Load-signal oil must pass outside a hydraulic pump's castings, from its control valve to its torque limiter, at up to 280 bar and after a 0.8 mm orifice. With the first fitting's tube stop as origin, the line leaves along +z; the second stop is at x 101, y -78, z 104 mm, where the line leaves along -x, and both are cutting-ring fittings for 4.76 mm tube that hold 15 mm of it and have nuts that must slide back another 15 mm. Keep clear of the pump's body, which fills a radius of 103 mm round an axis parallel to z through x 145, y 30, and of a 31 mm wide drain hose that starts at x 77, y -38, z 54 and runs square to z, midway between -x and -y; expect mud and weather, and a need for 1,000 a year.

The two fittings point along lines that never meet, so one bend can't join them. Two can, and both have a 15 mm radius, so one former makes them.

The tube first climbs the full 104 mm, then turns 90 degrees and crosses at that height. This passes the drain hose with 50 - 15.5 - 2.4 = 32 mm to spare; a straight diagonal between the fittings would run into it. The second bend, of 51 degrees, lines the tube up with the limiter. It leaves a straight end of 30.8 mm: 15 mm in the fitting, and enough behind it for the nut to slide back.

I choose seamless mild steel, which bends cold and lets the cutting rings bite. With a 0.9 mm wall, 280 bar gives 28 x 4.76 / (2 x 0.9) = 74 MPa, about a third of the steel's 235 MPa yield. The bore left is 2.96 mm, nearly 14 times the orifice's area, so the tube hardly slows the signal. It is painted against weather.

The part in build123d (millimetres):

```python
"""Pilot tube. The first fitting's tube stop is at x -145, y -30, z -168 here; the axes run as in the brief."""

from build123d import *

SMALL_STOCK = 2
BAR_X = 103
VALVE = Vector(-BAR_X, 0, -201)
SENSE_X = -42
BOSS_Z = 22
TUBE_Y = -30
LIMITER = Vector(0, -108, -78)
CROSS_X = 31
CROSS_Z = 14
TUBE_D, TUBE_WALL, TUBE_BEND, TUBE_STOP, TUBE_KNEE = 4.76, 0.9, 15, 13, -82  # 3/16 inch
SPOT_Z = BOSS_Z - SMALL_STOCK
TUBE_START, TUBE_END = VALVE + (SENSE_X, TUBE_Y, SPOT_Z + TUBE_STOP), LIMITER + (-CROSS_X - TUBE_STOP, 0, CROSS_Z)
TUBE_ROUTE = [TUBE_START, Vector(TUBE_START.X, TUBE_START.Y, TUBE_END.Z), Vector(TUBE_KNEE, TUBE_END.Y, TUBE_END.Z), TUBE_END]

with BuildPart() as tube:
    with BuildLine():
        FilletPolyline(*TUBE_ROUTE, radius=TUBE_BEND)
    with BuildSketch(Plane(TUBE_START)):
        Circle(TUBE_D / 2)
        Circle(TUBE_D / 2 - TUBE_WALL, mode=Mode.SUBTRACT)
    sweep()

result = tube.part
```
